At both ends of a robot elbow's travel, this part carries a rubber block that meets the upper arm. Measure from the elbow axis and from a plane across it. A slot in the elbow, 50.1 mm wide and 10 mm deep, runs along the axis with its floor 94 mm below it; it ends at 52 mm, and M10 threads lie at −2 and +38 mm. Above the slot, the elbow's barrel, 90 mm in radius, reaches on to 55 mm. The blocks are 32 mm (radial) × 30 × 50 mm high, centred 81 mm from the axis at 71 mm along it. Each stands square to a radius 35 degrees to one side of straight down, with its foot 40 mm short of that radius, on two M4 screws 14 mm apart. Either may push with 15 kN. Keep outside 72 mm radius and short of 88 mm along the axis. Yearly need: 300.

The blocks sit past the end of the slot, so the part is a bar that reaches out of it. I mill it from C45 flat bar, 50 mm wide and 136 long, down to 22 mm thick. The last 30 mm stay 18 mm higher, as a wedge whose two faces hold the blocks square to their thrust.

Of the 15 kN, 15 × cos 35° = 12.3 kN goes sideways into the slot's wall, so the screws are spared the shear. The other 8.6 kN pulls the bar away from the floor. At the outer M10 hole, 33 mm from the block's middle, this bends the bar with 284 N m. Counting only the 32.5 mm of width left beside the counterbore, this bending alone gives about 110 MPa, which leaves C45 room for the sideways thrust. The screw heads are sunk, so nothing projects below the bar.

CAD program (build123d, mm):

```python
"""J3 stop. A bar under the elbow's barrel. z = 0 is the slot's floor, 94 mm below the elbow axis (J3); y runs along that axis. Its wedge-shaped nose carries a buffer on each side, whose thrust runs into the wall of the slot."""

from typing import NamedTuple
from build123d import *

class Holes(NamedTuple):
    """A pattern that goes in against the normal of its face. kind: drill, ream or tap (both blind), ream through or tap through."""
    face: Plane
    spots: list
    d: float
    depth: float
    kind: str = "drill"
    sink: tuple = ()  # counterbore: diameter, depth
    pitch: float = 0  # if not coarse


class Seat(NamedTuple):
    """A stepped bore: (diameter, depth) from the mouth inward. The steps listed in fits are H7 and have a lead-in."""
    face: Plane
    steps: list
    fits: tuple = ()
    lead: float = 0.8


class Flat(NamedTuple):
    """A machined face under so much stock: round (diameter), bounded (width, height, corner radius) or open (width, height)."""
    face: Plane
    size: tuple
    stock: float


class Track(NamedTuple):
    """A slot with round ends along a circle, which runs so many degrees each way from its middle."""
    face: Plane
    r: float
    middle: float
    half: float
    width: float
    depth: float


class Reducer(NamedTuple):
    """z = 0 is the flange's face on the input side; the output looks along +z."""
    flange: tuple  # diameter, thickness
    bolts: tuple  # circle, count, thread
    rear: tuple  # diameter, length
    front: tuple  # diameter, top
    output: tuple  # diameter, top
    taps: tuple  # circle, count, thread
    bore: float


def up(z, x=0, y=0):
    return Plane((x, y, z), (1, 0, 0), (0, 0, 1))


def down(z, x=0, y=0):
    return Plane((x, y, z), (1, 0, 0), (0, 0, -1))


def far(y, x=0, z=0):
    return Plane((x, y, z), (1, 0, 0), (0, 1, 0))


def grid(xs, ys):
    return [(x, y) for x in xs for y in ys]


PITCH = {3: 0.5, 4: 0.7, 5: 0.8, 6: 1, 8: 1.25, 10: 1.5, 12: 1.75}  # ISO 261 coarse
CLEAR = {3: 3.4, 4: 4.5, 5: 5.5, 6: 6.6, 8: 9, 10: 11, 12: 13.5}  # ISO 273 medium
SINK = {4: (8, 4.5), 5: (9.5, 5.5), 6: (11, 6.5), 8: (14.5, 8.5), 10: (17.5, 10.5)}  # counterbores
STOCK = 3
REAM_ROOM = 1  # drilled depth under a blind reamed hole
GLAND = (4, 2.3)
J3_UNIT = Reducer((159, 20), (145, 16, 6), (125, 24), (120, 34), (104, 42), (76, 9, 8), 27)  # cycloidal
J3_STOP = (50, 136, 22)
J3_STOP_Z = -94
J3_STOP_Y = -50
ELBOW_BUFFER, ELBOW_BUFFER_R = (32, 30, 50), 81  # radial, along J3, height
ELBOW_BUFFER_TURN, ELBOW_BUFFER_OUT = 35, 10  # each stands square to a radius so far round from the bar, and ends so far past it
ELBOW_BUFFER_HOLES = Holes(up(ELBOW_BUFFER[2]), grid((0,), (-7, 7)), CLEAR[4], ELBOW_BUFFER[2], sink=(SINK[4][0], ELBOW_BUFFER[2] - 9))
J3_SEAT_Y = 20
ELBOW_R = 90
ELBOW_END = 55
J3_END = Flat(far(ELBOW_END), (2 * ELBOW_R + 4,), STOCK)
J3_SEAT = Seat(J3_END.face, [(J3_UNIT.flange[0] + 2, ELBOW_END - J3_SEAT_Y), (J3_UNIT.rear[0] + 2 * GLAND[0], ELBOW_END - J3_SEAT_Y + GLAND[1]), (J3_UNIT.rear[0], 69)], (2,))
J3_STOP_TAPS = [Holes(down(J3_STOP_Z), [(0, 2)], 10, 18, "tap"), Holes(down(J3_STOP_Z), [(0, -38)], 10, -J3_STOP_Z - J3_SEAT.steps[0][0] / 2, "tap through")]
J3_STOP_HOLES = Holes(down(-J3_STOP[2]), [taps.spots[0] for taps in J3_STOP_TAPS], CLEAR[10], J3_STOP[2], sink=SINK[10])
J3_NOSE_RISE = 18
J3_NOSE_SEATS = [Plane(Pos(0, 0, -J3_STOP_Z) * Rot(0, -side * ELBOW_BUFFER_TURN, 0)
                       * Plane((side * (ELBOW_BUFFER_OUT - ELBOW_BUFFER[2]), J3_STOP_Y + J3_STOP[1] - ELBOW_BUFFER[1] / 2, -ELBOW_BUFFER_R), (0, 0, -1), (side, 0, 0)).location) for side in (1, -1)]
J3_NOSE_TAPS = [Holes(seat, ELBOW_BUFFER_HOLES.spots, 4, 9, "tap") for seat in J3_NOSE_SEATS]


def outline(points):
    """A sketch through (x, y) or (x, y, corner radius)."""
    clockwise = sum((b[0] - a[0]) * (b[1] + a[1]) for a, b in zip(points, [*points[1:], points[0]])) > 0
    with BuildSketch() as sketch:
        Polygon(*[p[:2] for p in (points[::-1] if clockwise else points)], align=None)
        for x, y, radius in [p for p in points if len(p) > 2]:
            fillet(sketch.vertices().sort_by_distance((x, y, 0))[0], radius)
    return sketch.sketch


def oblong(x0, x1, y0, y1, radius=0):
    return outline([(x, y, radius) if radius else (x, y) for x, y in ((x0, y0), (x1, y0), (x1, y1), (x0, y1))])


def panel(width, height, radius=0):
    return oblong(-width / 2, width / 2, -height / 2, height / 2, radius)


def disc(d, x=0, y=0):
    with BuildSketch() as sketch:
        with Locations((x, y)):
            Circle(d / 2)
    return sketch.sketch


def revolved(points, plane=Plane.XY):
    """The (radius, height) outline turned about the plane's normal."""
    with BuildPart() as body:
        revolve(Plane.XZ * outline(points), Axis.Z)
    return plane * body.part


def prism(plane, sketch, low, high, edge=0):
    with BuildPart() as body:
        extrude(Plane.XY.offset(low) * sketch, high - low)
        if edge:
            fillet(body.edges().group_by(Axis.Z)[0] + body.edges().group_by(Axis.Z)[-1], edge)
    return plane * body.part


def pitch_of(holes):
    return holes.pitch or PITCH[holes.d]


def hole_steps(holes):
    """(diameter, depth) of each hole; a blind thread is drilled three pitches deeper."""
    steps = [holes.sink] if holes.sink else []
    steps.append((holes.d, holes.depth))
    if holes.kind == "tap":
        steps.append((round(holes.d - pitch_of(holes), 1), holes.depth + 3 * pitch_of(holes)))
    if holes.kind == "ream":
        steps.append((round(holes.d - 0.2, 1), holes.depth + REAM_ROOM))
    return steps


def bore_outline(steps, fits=(), lead=0, above=0):
    points, top = [(0, above)], above
    for k, (d, depth) in enumerate(steps):
        mouth = min(top, 0)
        if k in fits:
            points += [(d / 2 + lead, top)] * (top > mouth) + [(d / 2 + lead, mouth), (d / 2, mouth - lead)]
        else:
            points.append((d / 2, top))
        points.append((d / 2, top := -depth))
    return points + [(0, top)]


def arc_slot(track):
    with BuildSketch() as slot:
        with BuildLine(mode=Mode.PRIVATE) as middle:
            CenterArc((0, 0), track.r, track.middle - track.half, 2 * track.half)
        SlotArc(middle.edge(), track.width)
    return slot.sketch


def machine(*features):
    """Cuts flats, seats, tracks and holes from the part that is being built."""
    for feature in features:
        if isinstance(feature, Flat):
            sketch = disc(*feature.size) if len(feature.size) == 1 else panel(*feature.size)
            add(prism(feature.face, sketch, 0, feature.stock + 0.5), mode=Mode.SUBTRACT)
        elif isinstance(feature, Seat):
            add(revolved(bore_outline(feature.steps, feature.fits, feature.lead), feature.face), mode=Mode.SUBTRACT)
        elif isinstance(feature, Track):
            add(prism(feature.face, arc_slot(feature), -feature.depth, 0), mode=Mode.SUBTRACT)
        else:
            hole = revolved(bore_outline(hole_steps(feature), above=0.2))
            add([feature.face * Pos(*spot) * hole for spot in feature.spots], mode=Mode.SUBTRACT)


end, nose, rise = J3_STOP_Y + J3_STOP[1], ELBOW_BUFFER[1], J3_NOSE_RISE
with BuildPart() as stop:
    extrude(Plane.YZ * outline([(J3_STOP_Y, -J3_STOP[2]), (end, -J3_STOP[2]), (end, rise), (end - nose, rise), (end - nose, 0), (J3_STOP_Y, 0)]), J3_STOP[0] / 2, both=True)
    add([prism(seat, panel(2 * ELBOW_BUFFER[0], nose), 0, J3_STOP[0] / 2) for seat in J3_NOSE_SEATS], mode=Mode.SUBTRACT)
    machine(J3_STOP_HOLES, *J3_NOSE_TAPS)

result = stop.part
```
